A signal lamp on a robot's elbow shows that the drives are live, and needs something to stand on.

- The elbow offers an upright machined face with two M6 threads, 58 mm apart on a level line. Take the thread nearer to the lamp as the datum. The face ends 9 mm below the threads, where a ledge of the housing stands out.
- The lamp's axis is upright, 54 mm further along that line and 25 mm out from the face. Its base is 29 mm above the threads.
- The lamp is 33 mm across and weighs about 60 g. An M12 cable gland screws up into it from below and clamps whatever lies between. The gland's hexagon is 15 mm.
- The arm accelerates hard all day, in coolant mist.
- One per robot: 1,500 a year.

The lamp is light and sits just beside its screws, so one piece of 2 mm DC01 sheet with a single bend is enough. It is laser cut, bent on a 2 mm radius, tumbled to take off the sharp edges, and painted against the coolant.

An upright strip lies on the machined face, with two 6.6 mm holes 58 mm apart. At the lamp's end it rises and bends forward into a level tongue, whose top is 29 mm above the screws. The bend is 46 mm long and does not run the whole width. The strip beside it stays low, and the tongue carries on sideways to reach the lamp.

A 12.4 mm hole takes the M12 gland. Lamp and gland clamp the sheet between them, so the lamp needs no screws of its own. The tongue's outer corners are rounded by 10 and 16 mm.

CAD program (FreeCAD, mm):

```python
"""Lamp bracket. The datum thread's mouth is at (236, 128, 296); x points out from the face, y along it towards the lamp, z up."""

import math
import FreeCAD as App
import Part
from FreeCAD import Vector

PX, PY, PZ = Vector(1, 0, 0), Vector(0, 1, 0), Vector(0, 0, 1)

SHEET_T, BEND_R = 2, 2
GEARBOX_STEP = 236
LAMP_TAPS = [Vector(GEARBOX_STEP, y, 296) for y in (70, 128)]
LAMP_AT = Vector(261, 182, 325)
LAMP_BRACKET_BEND = (114, 160)
LAMP_BRACKET_FACE = [(58, 288, 4), (140, 288, 4), (160, 314), (114, 314), (58, 304, 4)]
LAMP_BRACKET_TOP = [(GEARBOX_STEP + 8, 114), (252, 114), (280, 166, 10), (280, 202, 16), (GEARBOX_STEP + 8, 202, 4)]


def outline(corners):
    """A face through the corners (x, y, z, radius), rounded where they say so."""
    points = [Vector(*c[:3]) for c in corners]
    turns = []
    for k, p in enumerate(points):
        if len(corners[k]) > 3:
            r = corners[k][3]
            back = (points[k - 1] - p).normalize()
            on = (points[(k + 1) % len(points)] - p).normalize()
            half = back.getAngle(on) / 2
            middle = (back + on).normalize()
            turns.append([p + back * (r / math.tan(half)), p + middle * (r / math.sin(half) - r), p + on * (r / math.tan(half))])
        else:
            turns.append([p])
    edges = []
    for turn, following in zip(turns, turns[1:] + turns[:1]):
        if len(turn) == 3:
            edges.append(Part.Arc(*turn).toShape())
        edges.append(Part.LineSegment(turn[-1], following[0]).toShape())
    return Part.Face(Part.Wire(edges))


def bent():
    """The section of the sheet at its bend, from the face up to the top."""
    x, y, z = GEARBOX_STEP, LAMP_BRACKET_BEND[0], LAMP_AT.z
    return outline([
        (x + 8, y, z),
        (x, y, z, BEND_R + SHEET_T),
        (x, y, 314),
        (x + SHEET_T, y, 314),
        (x + SHEET_T, y, z - SHEET_T, BEND_R),
        (x + 8, y, z - SHEET_T),
    ])


bend = bent().extrude(PY * (LAMP_BRACKET_BEND[1] - LAMP_BRACKET_BEND[0]))
face = outline([(GEARBOX_STEP, *c) for c in LAMP_BRACKET_FACE]).extrude(PX * SHEET_T)
top = outline([(x, y, LAMP_AT.z - SHEET_T, *r) for x, y, *r in LAMP_BRACKET_TOP]).extrude(PZ * SHEET_T)
bracket = bend.fuse(face).fuse(top).removeSplitter()

for place in LAMP_TAPS:
    bracket = bracket.cut(Part.makeCylinder(6.6 / 2, SHEET_T, place, PX))
gland = Part.makeCylinder(12.4 / 2, SHEET_T, LAMP_AT - PZ * SHEET_T, PZ)
bracket = bracket.cut(gland)

result = bracket
Part.show(result)
```
